When a 19.5 kg robot is switched off, people lift it by a bar behind its shoulders or hang it on a hoist. Two lugs hold that bar, and you are designing the lug.

Distances run rearward from the back plate's outer face, heights from the robot's hip axis. The plate is 4 mm thick and offers two 4.5 mm holes, at heights 238 and 256. The bar is 16 mm in diameter, with an M4 thread in each end. Its centre is 71 mm from the plate at height 252, and the lug stands against its end. On the way the lug passes through a thin plastic shell, about 36 mm from the plate, which must carry nothing.

Allow for a jerk of twice the weight: 380 N, or 190 N a lug. Hands touch it, so no sharp points. We build 80 a year.

It is a short cantilever: 190 N at 71 mm is 13.5 N m at the plate. I mill it from 8 mm thick 6061-T6, as a triangle that is 32 mm high at the foot and narrows to a 10 mm radius round the bar's end. That radius stands 2 mm outside the bar, so the bar's edge is covered. Milling would leave the lug's own edges square and sharp, where hands touch them, so they have a 0.5 mm chamfer; the flat behind the bar still reaches 1.5 mm past it. Only the edges of the foot's face and of the screw holes stay square: the plate, the bar and a screw's head cover those.

Lifting makes the foot pivot on its upper edge. The lower screw, 25 mm away, then takes about 500 N, which is easy for an M4. Both foot threads are 9.5 mm deep, because aluminium wants a long grip.

A long slot takes out the middle of the triangle, where the bending is small, and leaves a bar above and below. It begins 18 mm from the foot, beyond the drilled holes. A plain 4.5 mm hole at the tip lets one screw hold the bar. The flat sides need only a narrow slit in the shell.

The model, in FreeCAD:

```python
"""Handle lug. Two stand on the back plate and come out through the shell; the bar between them takes a hand or a hoist's hook.

y counts rearward from the trunk's middle, so the plate's outer face lies at y = 45; z counts up from the hip axis.
"""

import math
import FreeCAD as App
import Part
from FreeCAD import Vector

X, Y = Vector(1, 0, 0), Vector(0, 1, 0)
PITCH = {2: 0.4, 2.5: 0.45, 3: 0.5, 4: 0.7}  # ISO metric coarse
CLEAR = {2: 2.4, 2.5: 2.9, 3: 3.4, 4: 4.5}  # ISO 273, medium
FRAME_Y, FRAME_T = 41, 4  # the two trunk plates stand this far before and behind the middle
HANDLE_Y = 116
HANDLE_Z = 252
HANDLE_D = 16
HANDLE_T = 8
HANDLE_FOOT = (231, 263)


def belt(*wheels):
    """The face inside a belt that runs anticlockwise round wheels (y, z, radius): 0 is a corner, a negative radius a hollow."""
    runs = []
    for (y0, z0, r0), (y1, z1, r1) in zip(wheels, wheels[1:] + wheels[:1]):
        out = math.atan2(z1 - z0, y1 - y0) - math.acos((r0 - r1) / math.hypot(y1 - y0, z1 - z0))
        runs.append((out, Vector(0, y0 + r0 * math.cos(out), z0 + r0 * math.sin(out)), Vector(0, y1 + r1 * math.cos(out), z1 + r1 * math.sin(out))))
    edges = []
    for (y, z, r), (before, _, start), (after, end, onward) in zip(wheels, runs[-1:] + runs, runs):
        if (end - start).Length > 1e-6:
            half = before + ((after - before) % math.tau - math.tau * (r < 0)) / 2
            edges.append(Part.Arc(start, Vector(0, y + r * math.cos(half), z + r * math.sin(half)), end).toShape())
        edges.append(Part.LineSegment(end, onward).toShape())
    return Part.Face(Part.Wire(edges))


def slab(start, end, face):
    """Extrudes an outline, drawn in y, z, along X."""
    return face.translated(X * start).extrude(X * (end - start))


def drill(places, way, d, start, end):
    """Cylinders at places on a joint face; way looks toward the screw's head."""
    return [Part.makeCylinder(d / 2, abs(end - start), p + way * min(start, end), way) for p in places]


def tap(places, way, m, depth):
    """Blind threads under a joint face, drilled three pitches deeper."""
    return drill(places, way, m, 0, -depth) + drill(places, way, m - PITCH[m], -depth, -depth - 3 * PITCH[m])


def clear(places, way, m, grip):
    """Clearance holes over a joint face."""
    return drill(places, way, CLEAR[m], 0, grip)


HANDLE_FOOT_SCREWS = [Vector(0, FRAME_Y + FRAME_T, z) for z in (HANDLE_FOOT[0] + 7, HANDLE_FOOT[1] - 7)]
HANDLE_THREAD = 9.5

foot, (low, high) = FRAME_Y + FRAME_T, HANDLE_FOOT
lug = slab(-HANDLE_T / 2, HANDLE_T / 2, belt((foot, low, 0), (HANDLE_Y, HANDLE_Z, HANDLE_D / 2 + 2), (foot, high, 0)))
lug = lug.cut(slab(-HANDLE_T, HANDLE_T, belt((foot + 25, HANDLE_Z - 3, 7), (HANDLE_Y - 16, HANDLE_Z - 1, 5.5))))
lug = lug.makeChamfer(0.5, [e for e in lug.Edges if abs(e.CenterOfMass.x) > 1 and e.CenterOfMass.y > foot + 1])  # for the hands; the foot's face stays square
lug = lug.cut(clear([Vector(-HANDLE_T / 2, HANDLE_Y, HANDLE_Z)], X, 4, HANDLE_T))
lug = lug.cut(tap(HANDLE_FOOT_SCREWS, -Y, 4, HANDLE_THREAD))

result = lug
Part.show(result)
```
